A sliding shutter opens and closes a field of air inlets in a smoke duct's flat side.

- Datum: duct face; u along the duct from midway between two guide bushes, z up from the duct's underside.
- Inlets: 25 mm holes, six columns from u = -165 to 135 at a pitch of 60, five rows from z = 28 to 148 at 30.
- Bushes at u = ±190, z = 73: shank 10 mm, 3.6 long, under a 20 mm flange.
- An air cylinder under the duct moves the shutter 30 mm toward -u to open, with 188 N. When shut, its rod end lies at u = 15, 50 mm behind the duct face, with its top at z = -6 and an M5 screw pointing up.
- A funnel's rim lies about 8 mm below the duct.
- Cross plates stand at u = -248 and 245.
- Sparks, dust; 1,200 a year.

With columns 60 mm apart and a 30 mm stroke, a slotted plate can go from fully shut to fully open in half a pitch. Six slots, 26 x 145 mm, each free a whole column. When shut, the 34 mm bars between the slots, and the plate's end, cover the 25 mm holes by at least 4.5 mm on each side. Two holes at u = -165 are the exception: the guide slot beside them bares 2.7 mm of those at z = 58 and 88. That is 57 mm² together, 0.4% of the field, and too little to need a change.

The plate is 440 x 165 mm, laser-cut from 3 mm S235, which stands the sparks, and zinc-plated. Two slots of 40.4 x 10.4 mm ride on the bushes; the 3.6 mm shanks leave it 0.6 mm of play.

A lug 30 mm wide is folded back under the duct. It lies from z = -3 to -6, between duct and funnel, and ends in a tapped M5 hole on the rod end. The cylinder bends it edgewise with 188 x 50 / 450 = 21 MPa. Past the fold the same moment twists the short upright neck, which is the weakest place: 3 x 188 x 50 / (30 x 3²) = 104 MPa of shear if the shutter jams, against 136 MPa at yield. It holds, but with little to spare.

CAD program (build123d, mm):

```python
"""Damper. Slides over a field of inlets; drawn shut. It is drawn in its place across the machine: y is u, the duct's face is at x = 780 with the duct toward +x, and the duct's underside is at z = 418. Its lug reaches over the funnel to the cylinder, which is out of the sparks under the duct."""

import math
from build123d import *

TOP = 620
SHEET = 2
DUCT_X = 830
DUCT_W = 100
DUCT_H = 200
DUCT_IN, DUCT_Z = DUCT_X - DUCT_W / 2, TOP - SHEET - DUCT_H / 2
DUCT_BOTTOM = DUCT_Z - DUCT_H / 2
DAMPER = (440, 165)
DAMPER_T = 3
DAMPER_PLAY = 0.2
DAMPER_LUG = 30
STROKE = 30
INLET_D, INLET_COLUMNS, INLET_ROWS, INLET_PITCH, INLET_Z = 25, 6, 5, 30, 506
BUSH, BUSH_Y, BUSH_Z = (10, 3.6, 20, 2), 190, 491  # shank, its length, flange, its thickness
Z = Vector(0, 0, 1)
CUT = Mode.SUBTRACT
BOTH = (1, -1)


def contour(corners):
    """A sketch through (u, v) corners; a third number rounds the corner."""
    ends = []
    for k, corner in enumerate(corners):
        before, here, after = (Vector(*c[:2]) for c in (corners[k - 1], corner, corners[(k + 1) % len(corners)]))
        if len(corner) < 3:
            ends.append([here])
            continue
        a, b = (before - here).normalized(), (after - here).normalized()
        half, r = math.acos(a.dot(b)) / 2, corner[2]
        ends.append([here + a * (r / math.tan(half)), here + (a + b).normalized() * (r / math.sin(half) - r), here + b * (r / math.tan(half))])
    edges = [Edge.make_three_point_arc(*e) for e in ends if len(e) == 3] + [Edge.make_line(ends[k - 1][-1], e[0]) for k, e in enumerate(ends)]
    face = Face(Wire(edges))
    return face if face.normal_at().Z > 0 else -face


def oblong(w, h, r=0, at=(0, 0)):
    return contour([(at[0] + u * w / 2, at[1] + v * h / 2, *([r] if r else [])) for u, v in ((-1, -1), (1, -1), (1, 1), (-1, 1))])


def folded(path, t):
    """The section of a sheet with one face along path, and its metal to the left (t > 0) or right. A third number is the inside radius, else one thickness."""
    points = [Vector(*p[:2]) for p in path]
    ways = [(b - a).normalized() for a, b in zip(points, points[1:])]
    near, far = [], []
    for k, p in enumerate(points):
        a, b = ways[max(k - 1, 0)], ways[min(k, len(ways) - 1)]
        q = p + Z.cross(a + b) * (t / (1 + a.dot(b)))
        r = path[k][2] if len(path[k]) > 2 else abs(t)
        radii = ([], []) if k in (0, len(points) - 1) else ([r + abs(t)], [r]) if a.cross(b).Z * t > 0 else ([r], [r + abs(t)])
        near.append((p.X, p.Y, *radii[0]))
        far.append((q.X, q.Y, *radii[1]))
    return contour(near + far[::-1])


def prism(sketch, along, a, b, mode=Mode.ADD):
    """Extrudes sketches from a to b along "x" (drawn in y, z), "y" (x, z), "z" (x, y) or a plane's normal."""
    plane, a, b = (Plane.XZ, -a, -b) if along == "y" else (Plane.YZ if along == "x" else Plane.XY if along == "z" else along, a, b)
    extrude([plane.offset(min(a, b)) * face for face in (sketch if isinstance(sketch, list) else [sketch])], amount=abs(b - a), dir=plane.z_dir, mode=mode)


def rounds(points, way, d, length, mode=Mode.ADD):
    with Locations(*[Plane(p, z_dir=way).location for p in points]):
        Cylinder(d / 2, length, align=(Align.CENTER, Align.CENTER, Align.MIN), mode=mode)


def holes(points, way, d, depth):
    rounds(points, way, d, depth, CUT)


def row(count, pitch):
    return [(k - (count - 1) / 2) * pitch for k in range(count)]


BUSH_HOLES = [(s * BUSH_Y, BUSH_Z) for s in BOTH]
DAMPER_X = DUCT_IN - DAMPER_PLAY
LUG_TOP = DUCT_BOTTOM - DAMPER_T

y, low, play = STROKE / 2, DUCT_BOTTOM + DAMPER_T, 2 * DAMPER_PLAY
with BuildPart() as p:
    prism(oblong(*DAMPER, 6, (y, low + DAMPER[1] / 2)), "x", DAMPER_X - DAMPER_T, DAMPER_X)
    prism(folded([(DAMPER_X, low), (DAMPER_X, LUG_TOP), (DUCT_X + 12, LUG_TOP)], -DAMPER_T), "y", y - DAMPER_LUG / 2, y + DAMPER_LUG / 2)
    prism([oblong(INLET_D + 1, (INLET_ROWS - 1) * INLET_PITCH + INLET_D, 10, (y + u, INLET_Z)) for u in row(INLET_COLUMNS, 2 * STROKE)]
          + [oblong(STROKE + BUSH[0] + play, BUSH[0] + play, 3, (y + u, z)) for u, z in BUSH_HOLES], "x", DAMPER_X - DAMPER_T, DAMPER_X, CUT)
    holes([(DUCT_X, y, LUG_TOP)], -Z, 5, DAMPER_T)

result = p.part
```
